- Separates the supply winding of a transformer from the output winding laid over it.
- Inside: the supply winding, 75 x 92 mm over its bulged sides, with corners of 11.8 mm radius. Tape fills its ends to the same height.
- Ends: two cheeks, 69.2 mm apart.
- The copper of both windings stops 4.6 mm short of each cheek.
- Voltage: up to 604 V in service, 4 kV in test. Creepage from winding to winding must be 8.9 mm or more.
- Room: at most 1 mm of build.
- Class B heat; soaked in varnish and baked.
- One per transformer, 6,000 a year.

The weak place of such a layer is its edge, not its middle. I therefore run it the full 69.2 mm from cheek to cheek. A leak then has to creep 4.6 mm out to the edge, across the thickness and 4.6 mm back. With 0.5 mm of thickness that is 9.7 mm, against the 8.9 asked.

Through the layer, 4 kV over 0.5 mm is 8 kV/mm. I wind three wraps of aramid and film laminate instead of one thick sheet, so that a flaw in one wrap is covered by the other two. The aramid takes the heat and the varnish, and the film gives the electric strength.

The barrier is wound straight onto the supply winding and follows its rounded corners and bulged sides, so the next winding starts on an even bed. It uses half of the millimetre allowed.

The part in FreeCAD (millimetres):

```python
"""Barrier."""

import FreeCAD as App
import Part
from FreeCAD import Vector

BOBBIN_L = 74
CHEEK_T = 2.4
TUBE_X = 27.3
TUBE_Y = 35.3
TUBE_R = 2.5
PRIMARY_WIRE = 0.8
PRIMARY_LAYERS = 10
ENAMEL, LAYER_FILM, BARRIER_T = 0.08, 0.05, 0.5
PRIMARY_BUILD = PRIMARY_LAYERS * (PRIMARY_WIRE + ENAMEL + LAYER_FILM)
BARRIER_BUILD = PRIMARY_BUILD + BARRIER_T
SIDE_BULGE, FRONT_BULGE = 0.1, 0.15
COIL_H = BOBBIN_L - 2 * CHEEK_T


def coil_outline(build, extra=0):
    """Outline of the coil when it is wound to a build, plus an even layer."""
    x, y = TUBE_X - TUBE_R, TUBE_Y - TUBE_R
    edges = []
    for s in (1, -1):
        side = Part.Arc(Vector(s * x, -s * y, 0), Vector(s * (x + SIDE_BULGE * build), 0, 0), Vector(s * x, s * y, 0))
        front = Part.Arc(Vector(s * x, s * y, 0), Vector(0, s * (y + FRONT_BULGE * build), 0), Vector(-s * x, s * y, 0))
        edges += [side.toShape(), front.toShape()]
    return Part.Face(Part.Wire(edges)).makeOffset2D(TUBE_R + build + extra)


inside = coil_outline(PRIMARY_BUILD)
outside = coil_outline(BARRIER_BUILD)
height = COIL_H

layer = outside.extrude(Vector(0, 0, height)).cut(inside.extrude(Vector(0, 0, height)))

result = layer.translated(Vector(0, 0, -height / 2))
Part.show(result)
```
